- Front half of a two-piece piston in a 12 mm air cylinder. It backs the front seal and helps to hold the guide ring.
- Datum: its front face. That face rests on a rod shoulder 4.5 mm across, with a 3 mm stem going on through, and carries a seal whose heel is 11.3 mm wide.
- The rear face, 1.2 mm behind, meets the piston's hub, 5.9 mm across, and a loose magnet, 9 mm across. An O-ring groove opens in the hub's end, whose edge is chamfered, so the hub bears only between 4.95 and 5.7 mm across.
- A guide ring, 9.96 mm inside, 11.96 mm outside and 3 mm long, has to overlap this piece by 0.7 mm when midway in its 0.1 mm of endwise play, and run true to the stem.
- Clamped with about 670 N; 113 N of thrust comes on top at 10 bar.
- Needed: 1,500 a year.

This is a small round piece whose hole and ring seat have to run true to each other. I turn it from 6061-T6 bar, with drilling, reaming and parting off in the same setting.

It has two steps. The front one is 11.6 mm across and 0.45 mm thick. It supports the whole heel of the seal, stops the guide ring endwise, and stays 0.2 mm off the bore, so that the ring touches before the metal does. The rear step is 9.96 mm across and 0.75 mm long and carries the ring's edge.

The hole is reamed to 3.02 mm, a close fit on the stem, because the stem is what centres the ring in the bore. The rod's shoulder bears on about 9 mm² round the hole, so 670 + 113 N press with some 90 MPa, a third of the alloy's yield. The hub behind bears on less, about 6.3 mm², so there the same load presses with some 124 MPa, nearly half the yield. It also bears wholly outside the shoulder, on average 0.76 mm further from the axis, so the two dish the disc with 783 × 0.76 / 2π = 95 N mm. The rear edge of the hole may come close to yield, but the whole section, 3.47 mm wide and 1.2 mm thick, gives way only at about 276 × 3.47 × 1.2² / 4 = 345 N mm, so the disc holds.

The model, in FreeCAD:

```python
"""Piston disc. z = 0 is the face that carries the seal."""

import FreeCAD as App
import Part
from FreeCAD import Vector

BORE = 12
RUN_PLAY = 0.04  # of the guide ring in the bore, on the diameter
PISTON_D = BORE - 0.4
PISTON_FLANGE = 1.2
MAGNET_L = 1.5
PISTON_HUB_L = MAGNET_L + 0.1  # the nut clamps the hub, not the magnet
GUIDE_RING_T = 1
GUIDE_RING_L = 3
GUIDE_RING_PLAY = 0.1  # endwise
RING_SEAT_D = BORE - RUN_PLAY - 2 * GUIDE_RING_T
RING_SEAT_L = (GUIDE_RING_L + GUIDE_RING_PLAY - PISTON_HUB_L) / 2  # on piston and disc each
STEM_M = 3
PISTON_BORE = STEM_M + 0.02  # reamed: the stem centres the guide ring

disc = Part.makeCylinder(PISTON_D / 2, PISTON_FLANGE - RING_SEAT_L)
disc = disc.fuse(Part.makeCylinder(RING_SEAT_D / 2, PISTON_FLANGE)).removeSplitter()
disc = disc.cut(Part.makeCylinder(PISTON_BORE / 2, PISTON_FLANGE + 2, Vector(0, 0, -1)))

result = disc
Part.show(result)
```
